A lock nut clamps two bearings on the end of a ball screw, but the bearings sit deep in their block. This part carries the nut's force to them.

Datum: the lower face of the bearings.

- The shaft is 10 mm in diameter. Its M10 × 1 thread runs from 4 to 20 mm below the datum.
- The inner ring is 15 mm outside; the outer ring must not be touched.
- The block's bore around the shaft is 21 mm and ends 6 mm below the datum.
- The nut is 8 mm high and 16 mm across flats. It must be reachable with a spanner and sit wholly on the thread.
- Thrust up to 1,300 N, besides the nut's clamping; the part turns with the shaft at 600 rev/min.
- 20 a year.

The length follows from the nut. It must stand clear of the block, so more than 6 mm, and stay on the thread, so no more than 12 mm. I take 7 mm: the nut then clears the block by 1 mm.

The outside is 14.5 mm, just inside the 15 mm inner ring, and it leaves 3.25 mm to the block's bore. The 10.2 mm hole slides over the thread. The wall's area is 83 mm², so 1,300 N gives 16 MPa.

It is turned from free-cutting steel, parted off and faced to length. The two faces must be parallel, or the nut would tilt the inner ring and bend the shaft. Steel also keeps its length under the nut better than a softer metal would. Blackening is enough against rust inside the cabinet.

CAD program (CadQuery, mm):

```python
"""Bearing spacer. It stands on the nut at z = 0; the brief's datum, the lower face of the bearings, is its top at z = 7."""

import cadquery as cq

FIXED_H = 22
BEARING_SPACER = (14.5, 10.2, FIXED_H - 15)

result = (
    cq.Workplane("XY")
    .circle(BEARING_SPACER[0] / 2)
    .circle(BEARING_SPACER[1] / 2)
    .extrude(BEARING_SPACER[2])
)
```
